A tapered sleeve clamps a pulley hub to a plain shaft, so that one hub suits many shafts. Axial positions run from the hub's large face, angles from its plain half hole.

- Hub seat: 38.4 mm diameter at the large face, 8 degrees included, 22.3 mm long.
- Hub half holes, open to the seat, on a 36.9 mm circle: plain with a floor at 0 degrees; threaded 1/4 BSW at 95 and 265 degrees.
- Shaft: 19.875 to 20.00 mm. Its 6 mm wide key stands 2.5 mm proud.
- Two screws, 6.35 x 12.7 mm with rounded points 1.2 mm high, run in the hub's threads. Each pushes the sleeve into the seat with 4.6 kN and must end below the large face.
- One screw, moved to 0 degrees, must push the sleeve out again.
- Friction must hold 45 N·m; run-out 0.05 mm at most.
- Indoor use; 20,000 a year.

The bore must shrink by 0.125 mm or more, which a closed ring won't do at this thrust. So a 1.6 mm slit goes through the wall at 180 degrees, midway between the screws. Opposite it, a 2 mm deep slot in the bore leaves a 3.3 mm web as the hinge.

At the hub's threads the sleeve has plain 6.8 mm half holes, 13 mm deep with a drill-point floor, which stops the screws about 1.5 mm below the face. At 0 degrees its half hole is threaded right through, for pushing out (drawn plain, at the thread's 6.35 mm).

The keyway sits 55 degrees from that hole, clear of the web, with about 0.3 mm free above the key.

Grey cast iron takes the screws' pressure, and closes with about half the force of steel. The holes are drilled and tapped in solid bar. Turning the cone then opens them, in one chucking with the bore for run-out. The keyway is broached, and the slit is sawn last. The web is the weak point on the smallest shaft, and needs testing there.

CAD program (CadQuery, mm):

```python
"""Bush. Large face on z = 0, small end toward -z.

Angles run from +x, so the hub's plain half hole, 0 degrees in the brief, is at 270 here.
"""

from math import radians, tan
import cadquery as cq

LARGE_D = 38.4
LENGTH = 22.3
HALF_ANGLE = 4
SLOPE = tan(radians(HALF_ANGLE))
SMALL_D = LARGE_D - 2 * LENGTH * SLOPE
CHAMFER = 0.2
BORE = 20
BORE_CHAMFER = 0.3
KEY_WIDTH = 6
KEY_DEPTH = 2.8
KEY_LIMIT = 0.04  # the floor's limit each way, which keeps bore and keyway together at 22.8 to 22.9
KEY_FLOOR = BORE / 2 + KEY_DEPTH + KEY_LIMIT
SLIT_WIDTH = 1.6
RELIEF_DEPTH = 2
RELIEF_FLOOR = BORE / 2 + RELIEF_DEPTH
HOLE_CIRCLE = 36.9
PLAIN_D = 6.8
PLAIN_DEPTH = 13
DRILL_POINT = 118
FLOOR_DEPTH = PLAIN_D / 2 / tan(radians(DRILL_POINT / 2))
SLIT_ANGLE = 90
SLIT_TO_PLAIN = 85
JACK_TO_KEY = 55
PLAIN_ANGLES = (SLIT_ANGLE - SLIT_TO_PLAIN, SLIT_ANGLE + SLIT_TO_PLAIN)
JACK_ANGLE = SLIT_ANGLE + 180
KEY_ANGLE = JACK_ANGLE - JACK_TO_KEY
THREAD_D = 6.35

wall = (
    cq.Sketch()
    .polygon([
        (BORE / 2, 0),
        (BORE / 2, -LENGTH),
        (SMALL_D / 2, -LENGTH),
        (LARGE_D / 2, 0),
        (BORE / 2, 0),
    ])
    .vertices("not <X")
    .chamfer(CHAMFER)
    .reset()
    .vertices("<X")
    .chamfer(BORE_CHAMFER)
    .reset()
)
bush = cq.Workplane("XZ").placeSketch(wall).revolve(360, (0, 0, 0), (0, 1, 0))

# Plain half holes: the screws' points push on their floors
floor = cq.Solid.makeCone(
    PLAIN_D / 2, 0, FLOOR_DEPTH, pnt=cq.Vector(0, 0, -PLAIN_DEPTH), dir=cq.Vector(0, 0, -1)
)
for angle in PLAIN_ANGLES:
    bush = (
        bush.faces(">Z")
        .workplane(origin=(0, 0, 0))
        .polarArray(HOLE_CIRCLE / 2, angle, 360, 1)
        .cskHole(PLAIN_D, PLAIN_D + 2 * CHAMFER, 90, PLAIN_DEPTH)
    )
    bush = bush.cut(
        cq.Workplane("XY")
        .polarArray(HOLE_CIRCLE / 2, angle, 360, 1)
        .eachpoint(lambda loc: floor.moved(loc))
    )

# Jacking half hole
bush = (
    bush.faces(">Z")
    .workplane(origin=(0, 0, 0))
    .polarArray(HOLE_CIRCLE / 2, JACK_ANGLE, 360, 1)
    .cskHole(THREAD_D, THREAD_D + 2 * CHAMFER, 90, LENGTH)
)

# Keyway, slit and relief slot
for reach, width, angle in (
    (KEY_FLOOR, KEY_WIDTH, KEY_ANGLE),
    (LARGE_D, SLIT_WIDTH, SLIT_ANGLE),
    (RELIEF_FLOOR, SLIT_WIDTH, JACK_ANGLE),
):
    bush = bush.cut(
        cq.Workplane("XY")
        .transformed(rotate=(0, 0, angle))
        .center(reach / 2, 0)
        .rect(reach, width)
        .extrude(-LENGTH)
    )

result = bush
```
